Please design the upper half of the head for a snake robot that slides over 19 mm ladder rungs. The body is 56 mm round. Two are needed a year, for dry indoor use.

Datum: a point on the spine 70 mm ahead of the first joint, x rearward, z up. The lower half meets this one at z = 0.

- Servo at x = 70, its axis along y. Output face at y = −19 with an 8 mm boss, idler face at y = +19 with a 9 mm wire bore. Each has eight M2 threads on a 16 mm circle, 2 mm deep.
- The servo's link has a 56 mm ball nose, cut flat at y = ±18.5 for the fork's cheeks, and 3 mm slots at 5 mm pitch from y = 0, their floor 16 mm from its spine. It swings ±90°.
- Camera: 14 × 14 × 8 mm, with a lens 10 mm across and 8.5 mm long, looking forward. Wires and a fuse 3 mm thick lie behind it.

If the head jams behind a rung, allow for 4 N·m from the joint.

A head that meets rungs first should have no edge to hook, so the front is a dome of 28 mm radius, cut flat at x = 13. The lens ends 0.5 mm behind that face, out of reach of a rung.

Two a year means printed ABS, laid on the parting face so that the layers run along the fork. The wall is 1.8 mm.

The camera sits in a solid cradle with 0.3 mm of play on each side and 0.7 mm above it for squeezed foam, which takes up print error. Between cradle and fork wall 7.1 mm stays open for the fuse and the wires.

The cheeks take steel sleeves in holes reamed to 2.97 mm, three on the output and two on the idler. With the lower half, six output sleeves share 4 N·m: 83 N each at 8 mm radius. Five 2 mm teeth enter the slots with 0.5 mm each side, and their tips slope so that a rung rides up. Two dowels and two threaded inserts in the parting face locate and hold the lower half.

The model, in CadQuery:

```python
"""Upper head shell."""

import math
import cadquery as cq

LINK = 70
BODY_R = 28
WALL = 1.8  # three beads
PLAY = 0.25  # round what lies in a printed pocket
PUSH = 0.1  # a side, where a piece is pushed into place and then screwed
LEAD_IN = 0.4
ROOM_ROUND = 1  # where the hollow meets the fork's wall
FAR = 60  # a cut that runs right through
HORN_FACE = 19
HORN_PCD = 16
BOSS_D = 8
CAP_BORE = 9
SLOT, FIN, TEETH = 3, 2, 5  # a tooth has 0.5 mm each side, for 0.1 at the screws, 0.1 at the horn and 0.2 in the prints
COMB_PITCH = SLOT + FIN
ROOT_R = BODY_R + 1  # the fork's gap ends here, and its edge meets the next link 2 degrees past full travel
RAMP_L, RAMP_DROP = 7, 2  # the teeth fall toward their tips, so that a rung rides up them
FLANK = 16  # floor of the slots along the servo
TOOTH_R, TOOTH_TIP, TOOTH_ROUND = BODY_R + 0.5, FLANK + 1.5, 1
SLEEVE_D, SLEEVE_L = 3, 3.2  # each screw clamps a sleeve onto horn or idler, metal on metal
SLEEVE_SINK, FORK_SINK = 3.2, 4.8  # the mouth of its hole
CHEEK_SEAT = HORN_FACE + SLEEVE_L
IDLER_CHEEK = HORN_FACE + PLAY  # the other cheek seats on the horn; here the sleeves bridge the gap
CHEEK_R = 19.5  # leaves a blunt rim
RECESS_D = 21
CHEEK_HOLLOW = 13  # the cheeks are hollow up to this far from the axis
WAY_ROOF, WAY_W, WAY_ROUND = 25.6, 8.6, 1.5  # wire way in the idler cheek, and the round that the lead turns on
HORN_SCREWS = (45, 90, 135)  # degrees from the cheek's tip, in each shell
IDLER_SCREWS = (45, 90)  # clear of the wire way
HORN_SCREW_L = 5
PRESS = 0.03  # reamed holes lie so much under what is pressed in
INSERT_D = 3
INSERT_HOLE = 5.5
DOWEL_D = 2
DOWEL_HOLE = 3.1
PILLAR_D = 7.2
HEAD_SCREWS = ((27, -15), (27, 15))
HEAD_DOWELS = ((21, -12), (21, 12))
HEAD_DOME = 40  # centre of the dome
HEAD_FACE = 13
CAMERA_X = 22
CAMERA_W = 14
CAMERA_L = 8
LENS_D = 10
CRADLE_H, CAMERA_PLAY, CAMERA_WIRE_D = 9.5, 0.6, 9
FOAM_SQUEEZED = 0.7
COMB_LAYERS = [(k - TEETH // 2) * COMB_PITCH for k in range(TEETH)]


def capsule(front, back, radius):
    """Half of a tube with a ball at each end."""
    mid = radius * math.sqrt(0.5)
    return (
        cq.Workplane("XY")
        .moveTo(front - radius, 0)
        .threePointArc((front - mid, mid), (front, radius))
        .lineTo(back, radius)
        .threePointArc((back + mid, mid), (back + radius, 0))
        .close()
        .revolve(180, (0, 0, 0), (1, 0, 0))
    )


def pillars(spots):
    """A pillar round each closing screw, webbed out to the wall."""
    return (
        cq.Workplane("XY", origin=(0, 0, -FAR))
        .pushPoints([(x, y + math.copysign(BODY_R, y)) for x, y in spots])
        .slot2D(2 * BODY_R + PILLAR_D, PILLAR_D, 90)
        .extrude(2 * FAR)
    )


def fork_wall():
    """What stays solid at a fork: the wall behind the teeth, the cheeks' inner walls and their ends."""
    inner = cq.Workplane("XY", origin=(LINK, 0, 0)).box(2 * FAR, 2 * (HORN_FACE + WALL), 2 * FAR)
    ends = cq.Workplane("XY", origin=(LINK - CHEEK_HOLLOW, 0, 0)).box(
        FAR, 2 * FAR, 2 * FAR, centered=(False, True, True)
    )
    return (
        cq.Workplane("XY", origin=(LINK, 0, -FAR))
        .circle(ROOT_R + WALL)
        .extrude(2 * FAR)
        .intersect(inner)
        .union(ends)
    )


def up_to_fork(hollow):
    """Ends a hollow at the fork's wall, and rounds the wedge that this leaves under the skin."""
    return (
        hollow.cut(fork_wall())
        .edges()
        .filter(lambda edge: edge.geomType() != "CIRCLE" and edge.Center().z > BODY_R / 2)
        .fillet(ROOM_ROUND)
    )


def comb_teeth():
    """The fork's teeth, with ramped and rounded tips, clear of the next link's nose and flanks."""
    tip = LINK - TOOTH_TIP
    layers = (
        cq.Workplane("XY", origin=(0, 0, -FAR))
        .pushPoints([(LINK, y) for y in COMB_LAYERS])
        .rect(2 * FAR, FIN)
        .extrude(2 * FAR)
    )
    return (
        cq.Workplane("XY")
        .polyline([(tip - 2 * RAMP_L, 0), (tip, 0), (tip, BODY_R - RAMP_DROP), (tip - 2 * RAMP_L, BODY_R + RAMP_DROP)])
        .close()
        .revolve(360, (0, 0, 0), (1, 0, 0))
        .faces(">X")
        .edges()
        .fillet(TOOTH_ROUND)
        .intersect(layers)
        .cut(cq.Workplane("XY", origin=(LINK, 0, 0)).sphere(TOOTH_R))
    )


def wire_way():
    """From the idler's bore into the hollow of the cheek, over a round."""
    bore, floor = CAP_BORE / 2, HORN_FACE + WALL
    return (
        cq.Workplane("XY", origin=(LINK, 0, -WAY_W / 2))
        .polyline([(0, 0), (0, WAY_ROOF), (-CHEEK_HOLLOW, WAY_ROOF), (-CHEEK_HOLLOW, floor), (-bore, floor), (-bore, 0)])
        .close()
        .extrude(WAY_W)
        .edges(cq.selectors.NearestToPointSelector((LINK - bore, floor, 0)))
        .fillet(WAY_ROUND)
        .union(cq.Workplane("XZ", origin=(LINK, 0, 0)).circle(bore).extrude(-WAY_ROOF))
    )


def fork_screws(way, angles):
    """Holes of the screws that hold the shell on the next horn (way 1) or idler (way -1)."""
    bore, sink, mouth = (SLEEVE_D - PRESS) / 2, SLEEVE_SINK / 2, FORK_SINK / 2
    hole = (
        cq.Workplane("XZ")
        .polyline([
            (0, -HORN_SCREW_L), (bore, -HORN_SCREW_L), (bore, bore - sink), (sink, 0),
            (mouth, 0), (mouth, BODY_R), (0, BODY_R),
        ])
        .close()
        .revolve(360, (0, 0, 0), (0, 1, 0))
        .val()
    )
    spots = [
        (HORN_PCD / 2 * math.cos(math.radians(angle)), way * HORN_PCD / 2 * math.sin(math.radians(angle)))
        for angle in angles
    ]
    seat = cq.Plane(origin=(LINK, -way * CHEEK_SEAT, 0), xDir=(1, 0, 0), normal=(0, -way, 0))
    return cq.Workplane(seat).pushPoints(spots).eachpoint(lambda loc: hole.moved(loc), True)


def fork_gap():
    """The gap between the cheeks with its lead-in, the horn's recess and pilot bore, the wire way and the sleeves' holes."""
    horn_cheek = (
        cq.Workplane("XZ", origin=(LINK / 2, -HORN_FACE, 0))
        .slot2D(LINK + 2 * CHEEK_R, 2 * CHEEK_R)
        .extrude(BODY_R)
    )
    idler_cheek = (
        cq.Workplane("XZ", origin=(LINK / 2, IDLER_CHEEK, 0))
        .slot2D(LINK + 2 * CHEEK_R, 2 * CHEEK_R)
        .extrude(-BODY_R)
    )
    lead_in = (
        cq.Workplane("YZ", origin=(LINK - RECESS_D / 2 - WALL, 0, 0))
        .pushPoints([(LEAD_IN - HORN_FACE, 0), (IDLER_CHEEK - LEAD_IN, 0)])
        .polygon(4, 4 * LEAD_IN)
        .extrude(FAR)
    )
    pilot = cq.Workplane("XZ", origin=(LINK, 0, 0)).circle(BOSS_D / 2 + PUSH).extrude(BODY_R)
    recess = cq.Workplane("XZ", origin=(LINK, -CHEEK_SEAT, 0)).circle(RECESS_D / 2).extrude(BODY_R)
    return (
        cq.Workplane("XY", origin=(LINK, 0, -FAR))
        .circle(ROOT_R)
        .extrude(2 * FAR)
        .cut(horn_cheek)
        .cut(idler_cheek)
        .cut(comb_teeth())
        .union(lead_in)
        .union(pilot)
        .union(recess)
        .union(wire_way())
        .union(fork_screws(1, HORN_SCREWS))
        .union(fork_screws(-1, IDLER_SCREWS))
    )


camera_mid = CAMERA_X + CAMERA_L / 2

cradle = cq.Workplane("XY", origin=(CAMERA_X + CAMERA_L + CAMERA_PLAY / 2 + WALL - FAR / 2, 0, 0)).box(
    FAR, 2 * FAR, 2 * CRADLE_H
)  # the camera's cradle
room = up_to_fork(capsule(HEAD_DOME, LINK, BODY_R - WALL)).cut(pillars(HEAD_SCREWS)).cut(cradle)

camera = cq.Workplane("XY", origin=(camera_mid, 0, 0)).box(
    CAMERA_L + CAMERA_PLAY, CAMERA_W + CAMERA_PLAY, CAMERA_W + 2 * FOAM_SQUEEZED
)
camera_lead_in = (
    cq.Workplane("XY", origin=(camera_mid, 0, 0))
    .rect(CAMERA_L + CAMERA_PLAY + 2 * LEAD_IN, CAMERA_W + CAMERA_PLAY + 2 * LEAD_IN)
    .extrude(2 * LEAD_IN, taper=45)
)
lens = cq.Workplane("YZ", origin=(camera_mid, 0, 0)).circle(LENS_D / 2 + PLAY).extrude(-FAR)
camera_wire = cq.Workplane("YZ", origin=(camera_mid, 0, 0)).circle(CAMERA_WIRE_D / 2).extrude(CAMERA_L)

inserts = cq.Workplane("XY").pushPoints(HEAD_SCREWS).circle(INSERT_D / 2).extrude(INSERT_HOLE)
# A dowel is pressed into the upper half
dowels = cq.Workplane("XY").pushPoints(HEAD_DOWELS).circle((DOWEL_D - PRESS) / 2).extrude(DOWEL_HOLE)

shell = (
    capsule(HEAD_DOME, LINK, BODY_R)
    .intersect(
        cq.Workplane("XY", origin=(HEAD_FACE, 0, 0)).box(2 * FAR, 2 * FAR, 2 * FAR, centered=(False, True, True))
    )
    .cut(room)
    .cut(fork_gap())
    .cut(camera)
    .cut(camera_lead_in)
    .cut(lens)
    .cut(camera_wire)
    .cut(inserts)
    .cut(dowels)
)

result = shell
```
